- Suction chamber over a robot cleaner's brush roller; 100,000 a year.
- Datum: x from the middle, y forward from the roller's axis, z from the floor.
- Roller: axis z 21.2, 44.4 across bristles, caps 26.
- Chassis: floor top z 12; collar along the mouth's front and rear edges only, outside y ±25.9, to z 21. 2.6 screws from below at (−79, −18), (−66, 30), (62, 30).
- Right: gear case on x 77, nose 14 on the axis; 2.2 screws at y 10.8, z 51.2 and y 34.5, z 25.8. Its motor, 27.7 across, lies in front of and above the chamber's front upper corner: x 42 to 77, axis y 38.2, z 51.1.
- Left: bearing block 10 square, x −73 to −84.9; roller and block shift 5.2 left for removal.
- Rear: bin port 84 by 13, z 30. Beside the duct, close x ±60 to ±76 up to z 64.7.
- Above: duct screws (2.6) at x ±64, y −12, z 60; air pump 10 wide, 13 high, centred x −86, z 52.
- Suction 2 kPa.

Seven neighbours meet here, so one injection moulding in ABS replaces a chamber and several brackets. Two slides do the extra work: one forms the gear case's face, the other the port.

- The chamber is 150 mm long and 52.2 wide inside, and slips over the collar with 0.2 mm a side. Its roof at z 45.2 clears the bristles by 1.8 mm.
- The front upper corner is rounded to 22 mm inside and 24 mm outside, which clears the gear case's motor by 6 mm; a square corner would run 2.7 mm into it. The rear upper corner, over the port, stays square: dirt that the roller carries past the port can settle there, and has to be wiped out through the mouth with the roller removed.
- Suction pulls on the roof with 0.002 × 150 × 52 = 16 N, little for a 2 mm wall.
- The right wall has a 14.2 mm hole that centres the gear case's nose, and reaches out to both its screws.
- On the left, pockets for cap and block are long enough for the 5.2 mm shift. The space above them becomes the pump's cradle.
- Two posts carry the duct, and two fins close the gaps beside it.

The model, in CadQuery:

```python
"""Roller housing. z from the floor, y from the roller's axis.

HOUSING_SCREWS, DUCT_EAR and DRIVE_MOUNTS count y from the robot's middle, 24 mm in front of that axis; ROLLER_Y converts them.
"""

import math
import cadquery as cq

DRAFT = 0.6
WALL, THIN = 2.0, 1.6
SIDES = (1, -1)  # right, left
PILOT_26 = 2.1
CLEAR_22 = 2.4
BOSS_D = 5.6
FLOOR_Z = 12.0
LEDGE_Z = 20.0
ROLLER_Y, ROLLER_Z = -24.0, 21.2
CORE_HALF = 71.0
CAP_R = 13.0
ROLLER_SHIFT = 5.2
MOUTH_X = 75.0
MOUTH_HALF = 24.3
VAULT_Z = 45.2
HOUSING_HALF = MOUTH_HALF + THIN + 0.2 + WALL
HOUSING_SCREWS = [(-79, -42), (-66, 6), (62, 6)]
ROLLER_ANGLE = 38.0
ROLLER_SEAT_D = 14.2
ROLLER_BUSH_L = 11.9
ROLLER_BUSH_X = -CORE_HALF - THIN - 0.4
CAP_ROOM = (ROLLER_BUSH_X - ROLLER_SHIFT - 0.2, -MOUTH_X + 1, -CAP_R - 0.6, CAP_R + 0.6)
BUSH_ROOM = (ROLLER_BUSH_X - ROLLER_BUSH_L - ROLLER_SHIFT - 0.5, -MOUTH_X + 1, -5.25, 5.25)
ROLLER_CASE_MOUNTS = [(27, 17), (30, -17.6)]
PORT_W, PORT_H, PORT_Z = 84.0, 13.0, 30.0
OUTLET_X = 55.0
DUCT_TOP = 60.0
DUCT_EAR = (64.0, -36.0)
PUMP_X = -86.0
PUMP_Z = 52.0
PUMP_W = 10.0
PUMP_H = 13.0
BAY_ROOF_Z = 64.7


def grown(box, by):
    return box[0] - by, box[1] + by, box[2] - by, box[3] + by


def polar(r, angle):
    return r * math.cos(math.radians(angle)), r * math.sin(math.radians(angle))


def prism(x0, x1, y0, y1, start, end):
    """The rectangle extruded along z; it narrows from start to end."""
    return (
        cq.Workplane("XY", origin=((x0 + x1) / 2, (y0 + y1) / 2, start))
        .rect(x1 - x0, y1 - y0)
        .extrude(end - start, taper=DRAFT)
    )


def discs(points, d, start, end, draft=0):
    return (
        cq.Workplane("XY", origin=(0, 0, start))
        .pushPoints(points)
        .circle(d / 2)
        .extrude(end - start, taper=draft)
    )


DRIVE_AT = cq.Plane((MOUTH_X + WALL, ROLLER_Y, ROLLER_Z), (0, *polar(1, ROLLER_ANGLE)), (1, 0, 0))
DRIVE_MOUNTS = [DRIVE_AT.toWorldCoords(point).toTuple()[1:] for point in ROLLER_CASE_MOUNTS]

inner = (-MOUTH_X, MOUTH_X, -HOUSING_HALF + WALL, HOUSING_HALF - WALL)
roof, end = VAULT_Z + WALL, MOUTH_X + WALL
bosses = [(x, y - ROLLER_Y) for x, y in HOUSING_SCREWS]
mounts = [(y - ROLLER_Y, z) for y, z in DRIVE_MOUNTS]
ears = [(s * DUCT_EAR[0], DUCT_EAR[1] - ROLLER_Y) for s in SIDES]

room = prism(*inner, FLOOR_Z, VAULT_Z).edges("|X and >Z").edges(">Y").fillet(22)

p = (
    prism(-end, end + 1, -HOUSING_HALF, HOUSING_HALF, FLOOR_Z, roof)
    .edges("|X and >Z")
    .edges(">Y")
    .fillet(24)
)

# The right end wall carries the gear case; fins close the bay's front beside the duct
fin = prism(OUTLET_X + 5, end - 0.4, -HOUSING_HALF + 0.3, -HOUSING_HALF + 2.2, roof - 1, BAY_ROOF_Z)
p = (
    p.union(prism(end - 2.4, end + 1, 0, mounts[1][0] + 4, FLOOR_Z, mounts[1][1] + 4))
    .union(prism(end - 2.4, end + 1, mounts[0][0] - 5, mounts[0][0] + 4, FLOOR_Z, mounts[0][1] + 4))
    .union(fin)
    .union(fin.mirror("YZ"))
    .cut(cq.Workplane("YZ", origin=(end, 10, 35)).rect(100, 70).extrude(3))
)

# The left end wall has the rooms that the idle end slides into, and over them the pump's cradle
cradle = (PUMP_X - PUMP_W / 2, PUMP_X + PUMP_W / 2)
p = (
    p.union(prism(*grown(CAP_ROOM, WALL), FLOOR_Z, ROLLER_Z + CAP_ROOM[3] + WALL))
    .union(prism(cradle[0] - 2, cradle[1] + 2, *grown(BUSH_ROOM, WALL)[2:], FLOOR_Z, PUMP_Z + 2))
    .cut(prism(cradle[0] - 0.2, cradle[1] + 0.2, -10, 10, PUMP_Z + 2, PUMP_Z - PUMP_H / 2))
    .cut(prism(*cradle, *BUSH_ROOM[2:], PUMP_Z, ROLLER_Z + 5.1 + WALL))
    .union(discs(bosses, BOSS_D, FLOOR_Z, LEDGE_Z, DRAFT))
    .cut(room)
    .cut(discs(bosses, PILOT_26, FLOOR_Z, LEDGE_Z - 1))
    .union(discs(ears, BOSS_D, roof, DUCT_TOP, DRAFT))
    .cut(discs(ears, PILOT_26, roof, DUCT_TOP))
    .cut(prism(*CAP_ROOM, FLOOR_Z, ROLLER_Z + CAP_ROOM[3]))
    .cut(prism(*BUSH_ROOM, FLOOR_Z, ROLLER_Z + 5.1))
)

end_wall = cq.Workplane("YZ", origin=(MOUTH_X - 1, 0, 0))
p = (
    p.cut(end_wall.center(0, ROLLER_Z).circle(ROLLER_SEAT_D / 2).extrude(WALL + 1))
    .cut(end_wall.pushPoints(mounts).circle(CLEAR_22 / 2).extrude(WALL + 1))
    .cut(cq.Workplane("XZ", origin=(0, -HOUSING_HALF - 1, PORT_Z)).slot2D(PORT_W, PORT_H).extrude(-4))
)

result = p
```
